A small line-following car needs one piece that carries and connects everything else and looks like a cat's head from above. Measured from the head's centre, with x forward, two 37 mm wheels with 4 mm rims turn at x -17, y ±37.5, their axle 12.2 mm below the piece's underside. An M5 screw stands at x 34 on the centre line. Motor plugs 2.5 mm square come up singly at x 27.7, y ±31.2, and two 1.4 mm supply wires go down at x -38.9, y -29.8. Beginners solder 28 leaded parts to it, among them floor sensors at x 38.8, y ±10, their lamps at x 44.5, y ±9.9, and a lamp in each ear at x 48.1, y ±42.3. The car weighs 160 g, must stay within 120 mm square, and sells 50,000 a year.

The piece has to be structure and wiring at once, so it is a 1.6 mm FR4 circuit board, etched, drilled and routed. A disc of 108 mm leaves room inside the 120 mm square, and the ears fill its front corners without going past the disc's length or width.

The wheels pass through slots of 37.6 by 6 mm, which leave 1 mm on each side of the rim. That brings each slot's rear outer corner to about 2 mm from the board's edge, a weak place. Slots of 3 by 6 mm let the 2.5 mm plugs through one at a time. The M5 screw has a 5.3 mm hole, and the supply wires share one of 3.5 mm, which is repeated on the other side.

Lead holes are 0.8 to 1 mm, by part. The corners of the slots, and of the small three-cornered window in each ear, have the router's 0.5 mm radius.

The model, in FreeCAD:

```python
"""Board."""

import FreeCAD as App
import Part
from FreeCAD import Vector

BOARD_Z, BOARD_T = 30.7, 1.6
DECK_Z = BOARD_Z + BOARD_T
DISC_R = 54
EAR_OUTER = ((29, 45), (40, 46.7), (50.9, 45.2))  # root, middle, tip
EAR_INNER = ((50.9, 45.2), (51.1, 35.5), (46.8, 26))  # tip, middle, root
EAR_WINDOW = ((39.6, 40.6), (46.6, 39.8), (45.3, 36.2))
WHEEL_SLOT, WHEEL_SLOT_AT = (37.6, 6), (-14.2, 37.5)
WIRE_SLOT, WIRE_SLOT_AT = (3, 6), (27.7, 31.2)  # a motor's plugs pass it one after the other
LEAD_HOLE_D, LEAD_HOLE_AT = 3.5, (-38.9, 29.8)
ROUTER_R = 0.5
SKID_X = 34
SKID_HOLE_D = 5.3
GRID, RESISTOR_PITCH = 2.54, 7.62
PAIR = [(-GRID / 2, 0), (GRID / 2, 0)]
LEADS = {  # drill, and the leads in the order of their numbers
    "resistor": (0.8, [(-RESISTOR_PITCH / 2, 0), (RESISTOR_PITCH / 2, 0)]),
    "led": (0.9, PAIR),
    "photoresistor": (0.8, [(-1.7, 0), (1.7, 0)]),
    "capacitor": (0.8, [(-1, 0), (1, 0)]),
    "header": (1, PAIR),
    "transistor": (0.8, [(-GRID, 0), (0, 0), (GRID, 0)]),
    "trimmer": (0.8, [(-GRID, -GRID / 2), (0, GRID / 2), (GRID, -GRID / 2)]),
    "switch": (0.9, [(x, y) for y in (2.5, -2.5) for x in (-2, 0, 2)]),
    "comparator": (0.8, [((1.5 - k) * GRID * row, 1.5 * GRID * row) for row in (1, -1) for k in range(4)]),
}


def both(left, right, kind, x, y, angle, mirrored=0):
    """A part on the left and its twin on the right, which is turned further by mirrored."""
    return {left: (kind, x, y, angle), right: (kind, x, -y, angle + mirrored)}


PARTS = {  # reference: kind, x, y, angle
    "U1": ("comparator", 19.2, 0, 0),
    "SW1": ("switch", -40, 0, 90),
    "D5": ("led", -39.4, 17.8, 180),
    "R11": ("resistor", -38.6, -14, 0),
    **both("RV1", "RV2", "trimmer", 29, 9.9, 90),
    **both("R1", "R2", "resistor", 43.5, 5, 0),
    **both("R3", "R4", "resistor", 19.4, 34.3, 90, 180),
    **both("R5", "R6", "resistor", 15.5, 34.3, 90, 180),
    **both("R7", "R8", "resistor", 24.1, 19.6, 90, 180),
    **both("R9", "R10", "resistor", 28.7, 19.6, 90, 180),
    **both("R12", "R13", "photoresistor", 38.8, 10, 90, 180),
    **both("Q1", "Q2", "transistor", 9.8, 32.5, 0),
    **both("C1", "C2", "capacitor", 39, 19.6, 90, 180),
    **both("J1", "J2", "header", 30.6, WIRE_SLOT_AT[1], 90, 180),
    **both("D1", "D2", "led", 48.1, 42.3, -90, 180),
    **both("D3", "D4", "led", 44.5, 9.9, 0),
}


def mirrored_pair(x, y):
    return [(x, y), (x, -y)]


def seat(ref):
    """Where a part stands on the board, with z from the floor under the car; the board is drawn with its underside at z = 0, and its holes use only x and y."""
    _, x, y, angle = PARTS[ref]
    return App.Placement(Vector(x, y, DECK_Z), App.Rotation(Vector(0, 0, 1), angle))


def lead_places(ref):
    return [tuple(seat(ref).multVec(Vector(*lead, 0)))[:2] for lead in LEADS[PARTS[ref][0]][1]]


def mirrored_y(shape):
    return shape.mirror(Vector(0, 0, 0), Vector(0, 1, 0))


def round_corners(plate, radius):
    """Fillet the upright edges of a plate."""
    return plate.makeFillet(radius, [e for e in plate.Edges if e.BoundBox.ZLength > BOARD_T / 2])


def slot(size, at):
    length, width = size
    x, y = at
    return Part.makeBox(length, width, BOARD_T, Vector(x - length / 2, y - width / 2, 0))


def hole(diameter, x, y):
    return Part.makeCylinder(diameter / 2, BOARD_T, Vector(x, y, 0))


def board_blank():
    disc = Part.makeCylinder(DISC_R, BOARD_T)
    disc.rotate(Vector(0, 0, 0), Vector(0, 0, 1), 43)  # the seam lies inside an ear
    ear_wire = Part.Wire([
        Part.Arc(*[Vector(*p, 0) for p in EAR_OUTER]).toShape(),
        Part.Arc(*[Vector(*p, 0) for p in EAR_INNER]).toShape(),
        Part.LineSegment(Vector(*EAR_INNER[-1], 0), Vector(*EAR_OUTER[0], 0)).toShape(),
    ])
    ear = Part.Face(ear_wire).extrude(Vector(0, 0, BOARD_T))
    blank = disc.multiFuse([ear, mirrored_y(ear)]).removeSplitter()
    return round_corners(blank, 2 * ROUTER_R)


def board_cutouts():
    window_wire = Part.makePolygon([Vector(*p, 0) for p in EAR_WINDOW + EAR_WINDOW[:1]])
    window = Part.Face(window_wire).extrude(Vector(0, 0, BOARD_T))
    cutouts = [
        round_corners(cutout, ROUTER_R)
        for cutout in (window, slot(WHEEL_SLOT, WHEEL_SLOT_AT), slot(WIRE_SLOT, WIRE_SLOT_AT))
    ]
    return cutouts + [mirrored_y(cutout) for cutout in cutouts]


holes = [hole(LEAD_HOLE_D, x, y) for x, y in mirrored_pair(*LEAD_HOLE_AT)]
holes.append(hole(SKID_HOLE_D, SKID_X, 0))
for ref in PARTS:
    drill = LEADS[PARTS[ref][0]][0]
    holes += [hole(drill, x, y) for x, y in lead_places(ref)]

result = board_blank().cut(board_cutouts() + holes)
Part.show(result)
```
